A taping machine of up to 125 kg stands on a welded frame of square steel tube, 40 x 40 x 2 mm, and each of its eight horizontal beams needs a strong M10 thread at mid-length, on the tube's vertical centreline. On the four upper beams an M10 screw holds down a 15 mm aluminium table and enters the beam by 11.5 mm; on the four lower ones the thread can take a foot from below, and on an uneven floor two feet may carry everything, 125 x 9.81 / 2 = 613 N each. Every beam has a 16.2 mm hole through its top and bottom walls for the part, nothing may stand proud of either face, and 320 are needed a year.

The tube's wall alone would give an M10 screw 2 / 1.5 = 1.3 turns of thread, so the thread needs a body of its own. I saw it from 16 mm bright-drawn round bar in mild steel S235, which welds to the tube, and tap it.

- **Diameter:** 16 mm slips into the 16.2 mm hole and leaves 3 mm of steel round the thread.
- **Length:** 40 mm is the tube's full height. Both ends lie flush and can be welded, so the load goes into two walls instead of bending one. The weld beads are then ground flush, or the table would rest on them.
- **Thread:** it runs right through. One piece then serves upper and lower beams and cannot be fitted the wrong way up.

A foot's 613 N on the ring of π/4 x (16² − 10²) = 122 mm² is 5 MPa, so strength does not set the size. The boss is powder-coated with the frame after welding, with its thread plugged at both ends, as powder on the flanks would keep the M10 screw out.

CAD program (CadQuery, mm):

```python
"""Beam boss."""

import cadquery as cq

TUBE = 40
BOSS_D = 16

result = (
    cq.Workplane("XY")
    .circle(BOSS_D / 2)
    .circle(10 / 2)
    .extrude(-TUBE)
)
```
